A tea cabinet has two floors that carry standing loads, and a drawer that must not tip when it is open. One crosspiece is to serve both places: one under each floor and two over the drawer, so 1,200 a year.

- It runs between front and back rails 410 mm apart.
- Each rail has a mortise 19.2 wide, 10 high and 16 deep, centred 11.5 above the rail's underside.
- Floor: its underside lies 23 above the rails' underside. A full water jug puts 110 N on the crosspiece at mid-length for years; it may sag 1 mm.
- Drawer: its sides are 14 thick, with their outer faces 19 from the mortise's centre line. Their upper edges run 2 below the rails' underside and press up lightly when the drawer is open.
- Indoor air, 30 to 70% humidity.

One plain bar does both jobs if its underside is flush with the rails and its top meets the floor, so it is 23 mm high. A width of 40 mm reaches 20 mm either side of the mortise, which covers the whole edge of a drawer side.

In cherry, with the grain along its length, 110 N at the middle of 410 mm gives 0.38 mm (I = 40 x 23³ / 12). Creep over the years may take that to about 0.7 mm, inside the 1 mm allowed.

Each end has a stub tenon 19 x 9.8 x 15 mm, which leaves 0.1 mm a side and 1 mm of glue room at the bottom. The tenon ends are chamfered 1.5 mm so that several bars can enter one rail together. The bar is planed, sawn and routed, and waxed where the drawer rubs. It has no left or right.

The part in CadQuery (millimetres):

```python
"""Batten. Stiffens a floor, or is a kicker over the drawer's side."""

import cadquery as cq

DEPTH = 500
POST_D = 45
RAIL_H = 35
CROSS_L = DEPTH - 2 * POST_D
FIT = 0.2
MORTISE = 10
TENON_W = 19
STUB_L, LEAD_IN = 15, 1.5  # length of each stub tenon, and the chamfer on its end
SHELF_T = 12
BATTEN_W = 40
BATTEN_H = RAIL_H - SHELF_T


def tenons(piece, middle, shoulders, length):
    """Adds a chamfered tenon at each end of the piece being built."""
    bar = (
        cq.Workplane("YZ", origin=middle)
        .rect(TENON_W, MORTISE - FIT)
        .extrude(shoulders / 2 + length, both=True)
    )
    return piece.union(bar).faces("<X or >X").edges().chamfer(LEAD_IN)


batten = cq.Workplane("XY").box(CROSS_L, BATTEN_W, BATTEN_H, centered=(True, True, False))
batten = tenons(batten, (0, 0, BATTEN_H / 2), CROSS_L, STUB_L)

result = batten
```
